A long cable-chain tray runs beside the gantry, and two of these carry it, one on each left-hand post; 600 a year. Datum: the post's outer face, its centre line, and the tray's underside. The post's top is 36 below the tray. The tray's inner edge lies over a linear module: the module's screw heads are 0.6 below the tray, and its carriage passes 3.6 above the tray's upright flange. The post has two vertical slots for M6 nuts, 15 either side of centre. The tray reaches 71 out from the post and has M4 studs pointing down on the centre line, 22 and 53 out. At the rear post the chain's end is bolted through tray and bracket together, by two M4 at 29.5 and 42.5 out, 14 to the rear. Somebody will lean on the tray's outer edge, at worst out beyond the front bracket: allow 135 N on one bracket. Use the same part on both posts. Indoor use, in plain view.

An angle folded from 3 mm S355 does this without a weld: laser-cut, one bend at 6 mm inside radius, then powder coated. It is 50 mm wide, which covers both post slots.

The level leg reaches 63 mm out, past the outer stud. The other leg drops 62 mm, so its two M6 holes sit 50 below the tray and 14 below the post's top, well into the slots. The bracket can slide there to level the tray, but by no more than 0.5 mm down and 3 mm up: beyond that the tray meets the module's screw heads or its carriage.

135 N at the tray's edge bends the upright leg with 135 × 69.5 = 9,380 N mm. The weakest section is across the two 6.6 mm holes, 36.8 mm of metal: 9,380 / (36.8 × 3.04² / 6) = 165 MPa, under half of yield.

The stud and chain holes are 5 mm for M4, to take up folding error. Both brackets have the chain holes; the front one doesn't use them.

The model, in build123d:

```python
"""Tray bracket. Its heel lies on the y axis, against a post"""

import math
from typing import NamedTuple
from build123d import *

LEFT = (-1, 0, 0)
DOWN = (0, 0, -1)
SIDES = (-1, 1)
HIGH = (Align.CENTER, Align.CENTER, Align.MAX)
PITCH = {2.5: 0.45, 3: 0.5, 4: 0.7, 5: 0.8, 6: 1.0, 8: 1.25}
CLEARANCE = {2.5: 2.9, 3: 3.4, 4: 4.5, 5: 5.5, 6: 6.6, 8: 9.0}
COUNTERBORE = {3: 6.0, 4: 8.0, 5: 9.5}
POST_W = 60
POST_X = 175
POST_Y = 145
CORE = 15  # 60 x 60 profile of the 30 series: slots 8 wide and cores for M8, 30 apart
END_LINK_SCREW = (20, 6.5)
STAY_T, STAY_R, STAY_W, STAY_REACH, STAY_DROP, STAY_SCREW, STAY_STUDS = 3.04, 6, 50, 63, 62, 50, (22, 53)
CORNER_R = 4
Y_CHAIN_X = -241
Y_CHAIN_FIXED = 139


class Holes(NamedTuple):
    """Holes of one kind in one face."""
    at: list  # their mouths
    out: tuple  # the way the face looks
    d: float  # drilled, reamed or thread diameter
    depth: float
    kind: str = "drilled"  # or tapped, reamed
    through: bool = False
    counterbore: tuple = None  # diameter, depth
    countersink: float = 0

    @property
    def core(self):
        """Diameter and depth of the drill under a thread."""
        return round(self.d - PITCH[self.d], 2 if self.d < 3.5 else 1), self.depth + 3 * PITCH[self.d]

    def mouths(self, below=0):
        return [Plane(Vector(p) - Vector(self.out) * below, z_dir=self.out).location for p in self.at]

    def seats(self):
        """Where the screws' heads bear."""
        return self.mouths(self.counterbore[1] if self.counterbore else 0)


def grid(xs, ys, zs):
    return [(x, y, z) for x in xs for y in ys for z in zs]


def pair(size, middle=0):
    return middle - size, middle + size


def passing(at, out, m, depth, sunk=0):
    return Holes(at, out, CLEARANCE[m], depth, through=True, counterbore=(COUNTERBORE[m], sunk) if sunk else None)


def cut(*patterns):
    """Cuts hole patterns out of the part that is being built. Threads are plain, at their major diameter."""
    for holes in patterns:
        with Locations(*holes.mouths()):
            Cylinder(holes.d / 2, holes.depth, align=HIGH, mode=Mode.SUBTRACT)
            if holes.kind == "tapped" and not holes.through:
                Cylinder(holes.core[0] / 2, holes.core[1], align=HIGH, mode=Mode.SUBTRACT)
            if holes.counterbore:
                Cylinder(holes.counterbore[0] / 2, holes.counterbore[1], align=HIGH, mode=Mode.SUBTRACT)
            if holes.countersink:
                Cone(holes.d / 2, holes.countersink / 2, (holes.countersink - holes.d) / 2, align=HIGH, mode=Mode.SUBTRACT)


STAY_HOLES = (passing(grid([-STAY_T], pair(CORE), [-STAY_SCREW]), LEFT, 6, STAY_T), Holes(grid([-x for x in STAY_STUDS], [0], [-STAY_T]), DOWN, 5, STAY_T, through=True),
              Holes(grid(pair(END_LINK_SCREW[1], Y_CHAIN_X + POST_X + POST_W / 2), [Y_CHAIN_FIXED + END_LINK_SCREW[0] - POST_Y], [-STAY_T]), DOWN, 5, STAY_T, through=True))


def across(y):
    """A sketch plane square to the y axis, at this y, with x and z as its axes. Its normal points to -y."""
    return Plane.XZ.offset(-y)


def outline(corners):
    """A face through corners (x, y), or (x, y, radius) where they are rounded."""
    with BuildSketch(mode=Mode.PRIVATE) as sketch:
        with BuildLine():
            Polyline(*[c[:2] for c in corners], close=True)
        make_face()
        for corner in corners:
            if len(corner) > 2:
                fillet(sketch.vertices().sort_by_distance((*corner[:2], 0))[0], corner[2])
    face = sketch.sketch.face()
    return face if face.normal_at().Z > 0 else -face


def band(middle, thickness, radius):
    """The section of a bent sheet or strip about its middle line; radius is that of the middle line."""
    with BuildSketch(mode=Mode.PRIVATE) as sketch:
        points, sides = [Vector(p) for p in middle], {s: [] for s in SIDES}
        for k, p in enumerate(points):
            before, after = (p - points[k - 1] if k else points[1] - p).normalized(), (points[k + 1] - p if k < len(points) - 1 else p - points[k - 1]).normalized()
            mitre = (before + after).rotate(Axis.Z, 90) / (1 + before.dot(after))
            turn = before.cross(after).Z
            for s in SIDES:
                q = p + mitre * s * thickness / 2
                sides[s].append((q.X, q.Y, radius - s * math.copysign(thickness / 2, turn)) if abs(turn) > 1e-6 else (q.X, q.Y))
        add(outline(sides[-1] + sides[1][::-1]))
    return sketch.sketch


with BuildPart() as stay:
    with BuildSketch(across(0)):
        add(band([(-STAY_REACH, -STAY_T / 2), (-STAY_T / 2, -STAY_T / 2), (-STAY_T / 2, -STAY_DROP)], STAY_T, STAY_R + STAY_T / 2))
    extrude(amount=STAY_W / 2, both=True)
    fillet(stay.edges().filter_by(Axis.Z).group_by(Axis.X)[0] + stay.edges().filter_by(Axis.X).group_by(Axis.Z)[0], CORNER_R)
    cut(*STAY_HOLES)

result = stay.part
```
